- First gear of a micro servo: takes the motor's torque to a plastic wheel at about 5.4:1.
- Datum: the face of the motor's front boss, z = 0, on the shaft's axis.
- Shaft: 1.0 mm, tip at z 2.5, with eight straight ridges 0.025 mm high from z 0.5 to 2.1.
- Wheel: 49 teeth, module 0.2, 20 degrees, profile shift -0.5, tip diameter 10.0 mm, z 0.75 to 1.55, axis 5.83 mm away.
- Once on the shaft, it passes through a 4.0 mm hole.
- Duty: 1.3 N mm at stall, 24,500 rpm free, both directions, -10 to 50 °C, greased.
- 200,000 a year.

Nine teeth against 49 give 5.44:1. So few teeth would be thin at the root, so I shift the profile out by 0.5 module, which matches the wheel's -0.5. The tip diameter is 2.36 mm.

The tooth force is only 1.3 / 0.9 = 1.4 N. The press fit is the harder load. The bore is 0.03 mm under the shaft, a stretch of 3% in a rim of about 0.25 mm under the tooth gaps. Glass-filled nylon can break at that stretch, so I use plain PA6, moulded. The shaft's ridges bite into the bore and key it.

A hub of 2.5 mm diameter and 0.4 mm height closes the tooth gaps at the motor end and takes the gate on its side, away from the teeth. The pinion is 2.4 mm long. Set 0.1 mm off the boss, it ends level with the shaft, and its hub stays 0.25 mm below the wheel.

The part in CadQuery (millimetres):

```python
"""Motor pinion. Its hub end is z = 0 here, which is z 0.1 from the brief's datum, the boss's face."""

from math import acos, cos, pi, radians, sin, tan
import cadquery as cq

PLAY = 0.05
STAGE_1 = dict(module=0.2, angle=20, pinion=9, pinion_shift=0.5, addendum=0.9, relief=0)
THINNING, FLANK_DEPTH = 0.05, 0.8  # in modules; below the flank the root is a full round
PINION_H = 2.4
PINION_HUB_D = 2.5
PINION_HUB_H = 0.4
PINION_PRESS = 0.03
LEAD_IN = 0.3
MOTOR_SHAFT_D = 1.0


def polar(r, angle):
    return r * cos(angle), r * sin(angle)


def teeth(stage, count, shift, addendum, toward, relief=0.0, backlash=0.0):
    """Spur outline with the middle of one tooth at the angle toward; each flank is an arc through three points of the involute, and each root an arc tangent to two flanks."""
    module, alpha = stage["module"], radians(stage["angle"])
    pitch_r = module * count / 2
    base_r = pitch_r * cos(alpha)
    foot_r, tip_r = max(pitch_r + module * (shift - FLANK_DEPTH - relief), base_r), pitch_r + module * (shift + addendum)

    def half(r):
        roll = acos(base_r / r)
        return (pi / 2 + 2 * shift * tan(alpha) - THINNING - backlash) / count + tan(alpha) - alpha - tan(roll) + roll

    middle_r = 0.55 * foot_r + 0.45 * tip_r
    step, foot, middle, tip = 2 * pi / count, half(foot_r), half(middle_r), half(tip_r)
    gap = step / 2 - foot
    root_r = foot_r * (cos(gap) - sin(gap) * tan((pi / 2 - gap - acos(base_r / foot_r)) / 2))
    outline = cq.Workplane("XY").moveTo(*polar(foot_r, radians(toward) - foot))
    for k in range(count):
        mid = radians(toward) + k * step
        outline = (
            outline.threePointArc(polar(middle_r, mid - middle), polar(tip_r, mid - tip))
            .lineTo(*polar(tip_r, mid + tip))
            .threePointArc(polar(middle_r, mid + middle), polar(foot_r, mid + foot))
            .threePointArc(polar(root_r, mid + step / 2), polar(foot_r, mid + step - foot))
        )
    return outline.close()


def pinion(stage, toward):
    """A tooth points at the wheel."""
    return teeth(stage, stage["pinion"], stage["pinion_shift"], stage["addendum"], toward, relief=stage["relief"])


hub = cq.Workplane("XY").circle(PINION_HUB_D / 2).extrude(PINION_HUB_H)
bore = cq.Workplane("XY").circle((MOTOR_SHAFT_D - PINION_PRESS) / 2).extrude(PINION_H)
lead_in = cq.Solid.makeCone(MOTOR_SHAFT_D / 2 + LEAD_IN / 2, MOTOR_SHAFT_D / 2 - PLAY, LEAD_IN)

result = pinion(STAGE_1, 180).extrude(PINION_H).union(hub).cut(bore).cut(lead_in)
```
